This part joins a helicopter's mast to its blade yoke, passes 11.5 N m and the lift of a 12 kg machine, and lets a stabiliser bar teeter through its middle, with stops at 15° either way. From the teeter axis: the 10 mm mast ends 14 mm below, with an M4 cross bolt at 23 mm; the yoke's flat underside lies 18.5 mm above, held by two M4 screws 8.5 mm either side along the bar, and located by two 3 mm dowels 6.5 mm either side along the blades. The bar's holder is 14 mm round with flats 13 mm apart, and turns on two 4 mm shoulder screws, 5 mm long, in lined bushes 5.5 mm outside and 4 long. Two 2 mm pins, pointing down, drive a slider on the mast from (−6, 5.5) and (6, −5.5), x along the blades.

The bar has to pass through the load path, so the hub is a block with a window. The window is 13.2 mm wide, 0.1 mm clear of each flat. Its height of 20.9 mm lets the round holder meet the edges at 15°, so the hub is its own stop.

Two cheeks, 4.8 mm thick, remain beside the window and hold the pivot bushes. Torque pushes them opposite ways with 11.5 / 0.018 = 640 N each, about 33 MPa at their ends. That suits 7075, with 3 mm radii in the corners.

The foot is 16 mm deep, with flat faces for the cross bolt. It grips 23 mm of mast in a reamed bore and leaves 2.1 mm of wall between that bore and each drive pin. The top widens to 24 mm, so that the yoke's screws have metal around their 8 mm of thread. It is machined from four sides, and the seats are reamed.

CAD program (OpenSCAD, mm):

```openscad
// Hub. Its origin is the flybar's pivot.

$fn = 96;

SPINDLE_Z = 547;
FLYBAR_Z = 517;
SEAT = 0.03;  // play of a drive pin that is set with retaining compound
MAST_D = 10;
PIVOT_D = 4;
END_PLAY = 0.1;
LINER = [PIVOT_D, 5.5, 4];
WASHOUT_PIN = [-6, 5.5];
HUB_Z = 480;
HUB_X = 11.4;
HUB_Y = 8;
HUB_FLANGE = 12;
HUB_BOLT_Z = 494;
YOKE_SCREW = 8.5;
YOKE_DOWEL = 6.5;
SEESAW_D = 14;
SEESAW_FLAT = 6.5;
TEETER_STOP = 15;
HUB_SLOT = SEESAW_D / 2 / cos(TEETER_STOP) + HUB_FLANGE * tan(TEETER_STOP);
YOKE_H = 23;

HUB_TOP = SPINDLE_Z - YOKE_H / 2;
HUB_BORE = MAST_D + 0.02;
HUB_PIN_BORE = 2 + SEAT;

low = HUB_Z - FLYBAR_Z;
top = HUB_TOP - FLYBAR_Z;
eps = 0.01;

// Drilled up from z = 0
module hole(d, depth) {
    translate([0, 0, -eps])
        cylinder(d = d, h = depth + eps);
}

module side_view() {
    difference() {
        // The corners that an end mill leaves round
        offset(r = -4) offset(delta = 4)
            polygon([
                [-HUB_Y, low], [HUB_Y, low], [HUB_Y, HUB_SLOT - 6],
                [HUB_FLANGE, HUB_SLOT], [HUB_FLANGE, top],
                [-HUB_FLANGE, top], [-HUB_FLANGE, HUB_SLOT], [-HUB_Y, HUB_SLOT - 6]
            ]);
        circle(d = LINER[1]);
    }
}

module seesaw_slot() {
    rotate([90, 0, 0])
        linear_extrude(2 * (HUB_FLANGE + eps), center = true)
            offset(r = 3) offset(delta = -3)
                square([2 * (SEESAW_FLAT + END_PLAY), 2 * HUB_SLOT], center = true);
}

module hub() {
    difference() {
        rotate([90, 0, 90])
            linear_extrude(2 * HUB_X, center = true)
                side_view();

        seesaw_slot();

        // Mast and its bolt
        translate([0, 0, low])
            hole(HUB_BORE, -low - 5);
        translate([0, 0, HUB_BOLT_Z - FLYBAR_Z])
            rotate([90, 0, 0])
                cylinder(d = 4.1, h = 2 * (HUB_Y + eps), center = true);

        for (side = [1, -1]) {
            // Yoke screws, open into the slot
            translate([0, side * YOKE_SCREW, top])
                rotate([180, 0, 0])
                    hole(4, top - HUB_SLOT + eps);
            // Yoke dowels
            translate([side * YOKE_DOWEL, 0, top])
                rotate([180, 0, 0])
                    hole(3, 4.5);
            // Washout drive pins
            translate([side * WASHOUT_PIN[0], side * WASHOUT_PIN[1], low])
                hole(HUB_PIN_BORE, 8);
        }
    }
}

hub();
```
